Design the working surface of a laser cutter's table, 40 a year. It lies on a steel frame 1,250 × 1,000 mm whose outer edges are rounded to R60, so the flat landing starts 60 mm in and is 40 mm wide; five 40 mm cross rails lie flush with it at x = -390, -204, -18, 141 and 300 from the table's centre.

The frame is drilled for M5 at x = -480, 0 and 480, y = ±420. The machine's base is clamped through the surface by M10 screws at x = -390 and -18, y = -370 and -95. Cables in 30 mm grommets pass at (335, -30) and (-303, -150), and a stop-button box at (84, 10) has a 12 mm outlet between two M4 screws 36 mm apart in x. Operators lean on it with 400 N and wipe it with solvent.

The surface must resist solvent, stay light and pass the base's clamping force straight into the rails. Stainless 304 needs no coating that solvent could lift. A flat laser-cut blank needs no tool.

The sheet is 1,130 × 880 mm, exactly the frame's flat area, so the rounded edges stay in view and no sheet edge overhangs. Its corners have a 3 mm radius. At 1.5 mm it weighs about 12 kg. The widest bay, from the last cross rail to the frame, is 205 mm; there 400 N on one spot springs it 2 to 5 mm, depending on how firmly the edges hold.

Six 5 mm holes take pressed-in studs that drop into the frame, so no screw heads stand on the surface. The four 11 mm holes for the base lie over cross rails, where clamping can't dish the sheet. Two 30 mm holes take the grommets, and a 12.5 mm hole with two of 4.5 mm serves the stop box.

CAD program (FreeCAD, mm):

```python
"""Table top."""

import FreeCAD as App
import Part
from FreeCAD import Vector

Z = Vector(0, 0, 1)
SIDES = (-1, 1)
THIN = 1.5
CLEARANCE = {3: 3.4, 4: 4.5, 4.8: 5.5, 5: 5.5, 6: 6.6, 8: 9, 10: 11}
TABLE_W, TABLE_D, TABLE_H = 1250, 1000, 750
TABLE_R = 60
STUD_XS, STUD_INSET = (-480, 0, 480), 80
CROSS_XS = (-390, -204, -18, 141, 300)
ANCHOR_XS, ANCHOR_YS = (CROSS_XS[0], CROSS_XS[2]), (-370, -95)
MONITOR_HOLE = (335, -30)
STOP_PITCH = 36
STOP_OUTLET = 12
TABLE_STOP_AT = (84, 10)
SPACER_H, BASE_PLATE_T = 12, 15
BASE = Vector(-318, -320, TABLE_H + SPACER_H + THIN + BASE_PLATE_T)
LOOM_HOLE = (15, 170)
LOOM_D = 30

ANCHORS = [(x, y) for x in ANCHOR_XS for y in ANCHOR_YS]
STUDS = [(x, side * (TABLE_D / 2 - STUD_INSET)) for side in SIDES for x in STUD_XS]
TABLE_STOP_SCREWS = [(TABLE_STOP_AT[0] + side * STOP_PITCH / 2, TABLE_STOP_AT[1]) for side in SIDES]


def bores(diameter, *places):
    return [Part.makeCylinder(diameter / 2, THIN + 2, Vector(x, y, -1), Z) for x, y in places]


x, y = TABLE_W / 2 - TABLE_R, TABLE_D / 2 - TABLE_R
part = Part.makeBox(2 * x, 2 * y, THIN, Vector(-x, -y, 0))
part = part.makeFillet(3, [e for e in part.Edges if e.BoundBox.ZLength > THIN / 2])

holes = bores(5, *STUDS)
holes += bores(CLEARANCE[10], *ANCHORS)
holes += bores(LOOM_D, MONITOR_HOLE, (BASE.x + LOOM_HOLE[0], BASE.y + LOOM_HOLE[1]))
holes += bores(STOP_OUTLET + 0.5, TABLE_STOP_AT)
holes += bores(CLEARANCE[4], *TABLE_STOP_SCREWS)

result = part.cut(Part.makeCompound(holes))
Part.show(result)
```
